- Seals the back of an electronics box on an outdoor camera head. The cover comes off for service.
- Seat, measured down from the head's top: the end of a drive case, 108 mm wide and 38 mm high, with the rear edges of two 5 mm side plates flush on either side. The plates' edges run straight for 125 mm.
- The sheet-metal cover stands 1.4 mm off this seat when closed. Below the case, the space between the plates must stay open for cables and a circuit board.
- Two M3 screws pass through, 10 mm down and 42 mm either side of the middle.
- Rain from above and from the side; the box drains at its lower end.
- It must stay in place while the cover is off.
- 60 a year.

The seat is an upside-down U, so the gasket is one too, in a single piece without joints at the corners where rain would find them. Closed-cell foam doesn't soak up water, and an adhesive back holds it when the cover is off. I cut it by laser, which needs no tool at this volume.

Foam 2 mm thick is squeezed to 1.4 mm, or by 30%. That closes small steps between case and plates without bowing the thin cover. But foam alone can't stop the cover at 1.4 mm: its two screws, drawn tight, would crush the foam round them and bow the sheet. So each screw passes through a turned aluminium spacer ring 1.4 mm thick, 7 mm outside and 3.4 mm in the bore, on which the cover comes to rest. The foam's holes for the rings are 6.5 mm, so that it grips them while the cover is off.

The top band is 118 mm wide, over case and both plates. It is 20 mm high, which puts the screws and their rings in its middle, with 6.75 mm of foam above and below each hole. The legs are 5 mm wide, as the plates' edges are, and end 124 mm down, just before those edges stop being straight. Inner corners of 4 mm keep the foam from tearing as it is laid on.

CAD program (OpenSCAD, mm):

```openscad
// Box gasket. Lies on the pan case's end and on the side plates' edges; y runs down from the head's top.

$fn = 96;

CASE_W = 108;
SIDE_T = 5;
POST_Y = 42;
CASE_END_Z = -10;
FOAM_T = 2;
BOX_LAP = 124;
RING_HOLE = 6.5;  // grips the spacer ring round each cover screw: 7 outside, 3.4 bore, 1.4 thick
SIDES = [-1, 1];

outer = CASE_W / 2 + SIDE_T;
inner = CASE_W / 2;
top = -2 * CASE_END_Z;
corner_r = 4;
eps = 0.01;

// The opening between the side strips, rounded at its closed end.
module opening() {
    hull() {
        for (side = SIDES)
            translate([side * (inner - corner_r), top + corner_r])
                circle(r = corner_r);
        translate([-inner, BOX_LAP])
            square([2 * inner, eps]);
    }
}

module outline() {
    difference() {
        translate([-outer, 0])
            square([2 * outer, BOX_LAP]);
        opening();
        for (side = SIDES)
            translate([side * POST_Y, -CASE_END_Z])
                circle(d = RING_HOLE);
    }
}

translate([0, 0, -FOAM_T])
    linear_extrude(height = FOAM_T)
        outline();
```
